On a quadcopter's folding arm, a cam lever pulls a 5 mm draw bolt and clamps two plates together with 265 N; a hard landing can raise the bolt's pull to about 760 N. This part lies round the bolt between the cam and the aluminium plate. It takes the cam's rubbing each time the lever is worked and spreads the force. The lever is 14 mm wide with a 6.2 mm slot in the middle for the bolt; when shut, the flat of its cam stands 3 mm above the plate. Opened, lever and bolt swivel together about the bolt's axis. A washer 10.5 mm across stands on the plate, 15.5 mm from that axis. Dust gets in. Yearly need: 20,000.

Without a seat, the cam's two narrow cheeks would rub on the plate itself and wear a groove beside the bolt hole. A loose ring takes the wear and is cheap to replace.

Its height is the 3 mm between plate and shut cam. The top is 13 mm across; inside its rounded edge 12.4 mm is flat, which carries 3.1 mm of each cheek's 3.9 mm width. The foot is 15 mm across, so even 760 N on 156 mm² presses on the plate with only 4.9 MPa, and 2.75 mm stays free to the neighbouring washer. The 5.1 mm bore is a slip fit on the bolt, so the seat can turn when the lever swivels.

I turn it from 6061-T6 bar and part it off, then hard anodise it, because the coating is what stands up to the cam. A cone joins the 1 mm rim at the foot to the top. The cheeks overhang the top by 0.5 mm on each side, and on a sharp outer edge the coat would chip under the cam. So I round that edge to a radius of 0.5 mm before the seat is anodised.

The model, in CadQuery:

```python
"""Cam seat."""

import cadquery as cq

BOLT_D = 5
HOOK_W = BOLT_D + 0.1
SEAT_D, SEAT_TOP_D, SEAT_H = 15, 13, 3

corners = [(HOOK_W / 2, 0), (SEAT_D / 2, 0), (SEAT_D / 2, 1), (SEAT_TOP_D / 2, SEAT_H), (HOOK_W / 2, SEAT_H)]

piece = cq.Workplane("XZ").polyline(corners).close().revolve(360, (0, 0, 0), (0, 1, 0))

# The top's outer edge is rounded, so that the hard coat doesn't chip under the cam
result = piece.faces(">Z").edges(cq.selectors.RadiusNthSelector(-1)).fillet(0.5)
```
